This is the last gear and output shaft of a helicopter servo, 20,000 a year, which gives 2.26 N·m at stall to an arm with the standard 25-tooth spline, 5.9 mm over the teeth, and an M3 screw, while the arm pushes sideways with 113 N. With z = 0 at the gear's underside, it turns in 6 mm bearings from z = -7.75 to -4.75 and from 7.45 to 10.95, passes an O-ring of 5.7 mm bore that is slid on from above, leaves the housing at z = 12.75 and ends at 16.25; a pinion of 10 teeth, module 0.5, 20° pressure angle and shift +0.4 drives it 3.3:1 at 10.75 mm centres from z = 0 to 4.7. Two wheels on the pinion's axis pass close to the shaft: 3.51 mm from its axis between z = 4.7 and 7.2, and 4.12 mm from it between z = -3 and -2. Fixed stops, 5.15 to 8.7 mm from the axis and between z = -3.65 and -0.45, must halt it 95° each way, and a plastic sensor coupler 4.25 mm across, with a flat 1.725 mm from its centre, presses into its lower end. The maker's finest hob is module 0.3.

The spline's pitch equals module 0.22, finer than the hob, so the blank is metal injection moulded in stainless 420 with spline and stop lug in place. The 33 gear teeth are hobbed, then hardened, and both journals are ground to 5.995 mm so that the bearings slide on.

- The face is 4.4 mm wide for a tooth force of 2,260 / 8.25 = 274 N.
- The spline's core, 5.1 mm across round the M3 thread, sees about 100 MPa in torsion at stall.
- The lug hangs 3.1 mm below the gear, clears the floor by 0.55 mm and overlaps the stops by 2.65 mm. It reaches 7.2 mm from the axis and would hit the lower wheel within 49° of the pinion's side, but it points away from the pinion at mid-travel and is still 85° from it at either stop.
- Eased spline tips and a 20° cone below them open the O-ring without cutting it.
- A 2 mm dish in the gear and a cored shaft reduce thick sections, which sinter unevenly.
- The coupler's keyed seat lies behind a wider 4.5 mm bore, so the coupler's lower end stays free.

The part in build123d (millimetres):

```python
"""Output gear. Gear, shaft and stop lug in one piece. Its spline is finer than the maker's finest hob, so the blank is metal injection moulded.

The part's z = 0 is the gear's underside; constants ending in _Z or _TOP are heights above the servo's underside, where the gear's is OUTPUT_Z.
"""

import functools
import math
from collections import namedtuple
from build123d import *

DRAFT, CAST_DRAFT = 0.6, 2  # degrees: of the dish and the cored middle, and of the stop lug
LEAD_IN = 0.3
ROOT_R = 0.3  # outer corners of the stop lug; the dish's floor has twice this
Teeth = namedtuple("Teeth", "module count shift thinned")
WHEEL_4 = Teeth(0.5, 33, -0.4, 0.01)
PRESSURE_ANGLE = 20


def tip_d(teeth):
    return teeth.module * (teeth.count + 2 + 2 * teeth.shift)


END_PLAY = 0.05
TIP_ROOM = 0.25
FACE_1 = 1
FACE_3 = 2.5
FACE_4 = 4.4
PINION_1_H = 1.95
PINION_3_H = 4.7
STUB_PROUD = 0.1  # the driving pinion stands this far out of the top of its wheel
BUSH_PROUD = 0.1
DECK_Z = 21.2
DECK_FLOOR = 1.4
DECK_TOP = 26
CENTRE_BOSS_H = 0.6
FLOOR_Z = DECK_Z + DECK_FLOOR
WHEEL_1_Z = FLOOR_Z + CENTRE_BOSS_H + END_PLAY
PINION_3_Z = WHEEL_1_Z + FACE_1 + PINION_1_H + END_PLAY
WHEEL_3_Z = PINION_3_Z + PINION_3_H
BUSH_Z = WHEEL_3_Z + FACE_3 + STUB_PROUD + END_PLAY
OUTPUT_Z = DECK_TOP + TIP_ROOM
Bearing = namedtuple("Bearing", "bore outside width race")
UPPER, LOWER = Bearing(6, 13, 3.5, 1), Bearing(6, 10, 3, 0.45)  # 686 in its open width (618/6; the shielded one is 5 wide) and MR106
UPPER_Z, LOWER_Z, SHAFT_PLAY = BUSH_Z + BUSH_PROUD, 18.5, 0.1  # each outer ring stands on a shoulder; the shaft has end play between the inner ones
SLIDE = 0.005
SPLINE_TEETH, SPLINE_D, SPLINE_ROOT, SPLINE_H, SPLINE_TOP = 25, 5.9, 5.1, 4.2, 42.5  # the standard 25T servo spline
SPLINE_LAND, SPLINE_EDGE = 0.12, 0.25
OUTPUT_H, OUTPUT_TAIL = SPLINE_TOP - OUTPUT_Z, OUTPUT_Z - LOWER_Z
SHOULDER_D, WEB_D, WEB_DEPTH, HOLLOW_D, HOLLOW_H = 6.6, 12, 2, 3, 5  # the gear is dished and its shaft cored
ARM_THREAD, ARM_PITCH, ARM_THREAD_L, ARM_DRILL_L = 3, 0.5, 6, 7.6  # M3 for the arm's screw
MOUTH_D, MOUTH_H = 3.5, 0.5
COUPLER_D, COUPLER_FLAT, COUPLER_SEAT_H, COUPLER_ROOM_D, COUPLER_ROOM_H = 4.2, 1.7, 2.5, 4.5, 4.3  # its keyed seat in the shaft, behind a wider bore
LUG_W, LUG_R, LUG_H = 3, 7.2, 3.1  # stop lug under the gear; 370 N at stall is 110 MPa on the deck's stop
SEAL_LEAD_ANGLE, SEAL_LEAD_H, SEAL_LEAD_R = 20, 0.7, 0.5  # the journal's cone starts at 5.5 and lies in the cover's hole; the teeth run out into it
SPLINE_LEAD_H = 0.5  # the teeth's tips are eased at the same angle
SEAL_LEAD_SLOPE = math.tan(math.radians(SEAL_LEAD_ANGLE))


def level(z):
    return Plane.XY.offset(z)


def at_level(builder, z):
    """The edges that lie at height z."""
    return builder.edges().filter_by_position(Axis.Z, z - 0.001, z + 0.001)


def keyed(diameter, flat):
    """A circle with one flat, that far from its centre."""
    with BuildSketch(mode=Mode.PRIVATE) as outline:
        Circle(diameter / 2)
        with Locations((flat, 0)):
            Rectangle(diameter, diameter, align=(Align.MIN, Align.CENTER), mode=Mode.SUBTRACT)
    return outline.sketch


def turned(points):
    """The solid that a list of (radius, z) makes about the z axis."""
    with BuildPart(mode=Mode.PRIVATE) as solid:
        with BuildSketch(Plane.XZ):
            Polygon(*points, align=None)
        revolve(axis=Axis.Z)
    return solid.part


@functools.cache
def involute(teeth):
    """Outline of a spur gear, with a tooth on +x."""
    m, count, shift, thinned = teeth
    angle = math.radians(PRESSURE_ANGLE)
    pitch, tip = m * count / 2, tip_d(teeth) / 2
    base, root = pitch * math.cos(angle), tip - 2.25 * m
    foot = max(base, root + 0.15 * m)
    radii = [foot + (tip - foot) * (k / 4) ** 1.5 for k in range(5)]

    def half(r):
        roll = math.acos(min(base / r, 1))
        return (m * (math.pi / 2 + 2 * shift * math.tan(angle)) - thinned) / (2 * pitch) + math.tan(angle) - angle - math.tan(roll) + roll

    def at(r, turn):
        return Vector(r * math.cos(turn), r * math.sin(turn))

    edges = []
    for k in range(count):
        middle, following = 2 * math.pi * k / count, 2 * math.pi * (k + 1) / count
        edges += [Edge.make_spline([at(r, middle - half(r)) for r in radii]),
                  Edge.make_three_point_arc(at(tip, middle - half(tip)), at(tip, middle), at(tip, middle + half(tip))),
                  Edge.make_spline([at(r, middle + half(r)) for r in reversed(radii)]),
                  Edge.make_three_point_arc(at(foot, middle + half(foot)), at(root, (middle + following) / 2), at(foot, following - half(foot)))]
    return Face(Wire(edges))


def spline(taper=0):
    """The 25 serrations, with their top edge broken and their tips eased for the O-ring."""
    step, foot = 360 / SPLINE_TEETH, OUTPUT_H - SPLINE_H
    land = math.degrees(SPLINE_LAND / SPLINE_D)
    corners = [Vector(d / 2, 0).rotate(Axis.Z, k * step + turn) for k in range(SPLINE_TEETH)
               for d, turn in ((SPLINE_D, -land), (SPLINE_D, land), (SPLINE_ROOT, step / 2 - land), (SPLINE_ROOT, step / 2 + land))]
    with BuildPart(mode=Mode.PRIVATE) as part:
        with BuildSketch(level(foot)):
            Polygon(*corners, align=None)
        extrude(amount=SPLINE_H, taper=taper)
        r = SPLINE_D / 2
        add(turned([(r - SPLINE_EDGE, OUTPUT_H), (r + 1, OUTPUT_H), (r + 1, OUTPUT_H - (SPLINE_EDGE + 1) * math.tan(math.radians(30)))]), mode=Mode.SUBTRACT)
        start = r - SPLINE_LEAD_H * SEAL_LEAD_SLOPE
        add(turned([(start, OUTPUT_H), (r + 1, OUTPUT_H), (r + 1, OUTPUT_H - (r + 1 - start) / SEAL_LEAD_SLOPE)]), mode=Mode.SUBTRACT)
    return part.part


def stop_lug():
    """It hangs under the gear on +x, inside the teeth's roots."""
    with BuildPart(mode=Mode.PRIVATE) as lug:
        with BuildSketch() as outline:
            Rectangle(2 * LUG_R, LUG_W, align=(Align.MIN, Align.CENTER))
            Circle(LUG_R, mode=Mode.INTERSECT)
            fillet(outline.vertices().group_by(Axis.X)[-1], ROOT_R)
        extrude(amount=-LUG_H, taper=CAST_DRAFT)
    return lug.part


def output_dish():
    with BuildPart(mode=Mode.PRIVATE) as dish:
        with BuildSketch(level(FACE_4)):
            Circle(WEB_D / 2)
            Circle(SHOULDER_D / 2, mode=Mode.SUBTRACT)
        extrude(amount=-WEB_DEPTH, taper=DRAFT)
        fillet(at_level(dish, FACE_4 - WEB_DEPTH), 2 * ROOT_R)
    return dish.part


def output_hollow():
    """From the shaft's lower end: room for the coupler's free end, a cone into its keyed seat, and the cored middle."""
    room, seat = COUPLER_ROOM_D / 2, COUPLER_ROOM_H - OUTPUT_TAIL
    with BuildPart(mode=Mode.PRIVATE) as hollow:
        add(turned([(0, -OUTPUT_TAIL), (room, -OUTPUT_TAIL), (room, seat - LEAD_IN), (COUPLER_D / 2, seat), (0, seat)]))
        with BuildSketch(level(seat)):
            add(keyed(COUPLER_D, COUPLER_FLAT))
        extrude(amount=COUPLER_SEAT_H)
        with BuildSketch(level(seat + COUPLER_SEAT_H)):
            Circle(HOLLOW_D / 2)
        extrude(amount=HOLLOW_H - seat - COUPLER_SEAT_H, taper=DRAFT)
    return hollow.part


upper, lower, foot = UPPER_Z - SHAFT_PLAY - OUTPUT_Z, LOWER.width - OUTPUT_TAIL, OUTPUT_H - SPLINE_H
hub, journal, thread, core = SHOULDER_D / 2, (UPPER.bore - SLIDE) / 2, ARM_THREAD / 2, (ARM_THREAD - ARM_PITCH) / 2
with BuildPart() as gear:
    extrude(involute(WHEEL_4), FACE_4, dir=(0, 0, 1))
    add(turned([(0, -OUTPUT_TAIL), (journal - LEAD_IN / 2, -OUTPUT_TAIL), (journal, LEAD_IN - OUTPUT_TAIL), (journal, lower), (hub, lower),
                (hub, upper), (journal, upper), (journal, foot), (journal - SEAL_LEAD_H * SEAL_LEAD_SLOPE, foot + SEAL_LEAD_H), (0, foot + SEAL_LEAD_H)]))
    fillet(at_level(gear, foot).filter_by(GeomType.CIRCLE), SEAL_LEAD_R)
    add(spline())
    add(stop_lug())
    add(output_dish(), mode=Mode.SUBTRACT)
    add(output_hollow(), mode=Mode.SUBTRACT)
    # thread for the arm's screw
    add(turned([(0, OUTPUT_H), (MOUTH_D / 2, OUTPUT_H), (MOUTH_D / 2, OUTPUT_H - MOUTH_H), (thread, OUTPUT_H - MOUTH_H - (MOUTH_D / 2 - thread)), (thread, OUTPUT_H - ARM_THREAD_L),
                (core, OUTPUT_H - ARM_THREAD_L), (core, OUTPUT_H - ARM_DRILL_L), (0, OUTPUT_H - ARM_DRILL_L - 0.45)]), mode=Mode.SUBTRACT)

result = gear.part
```
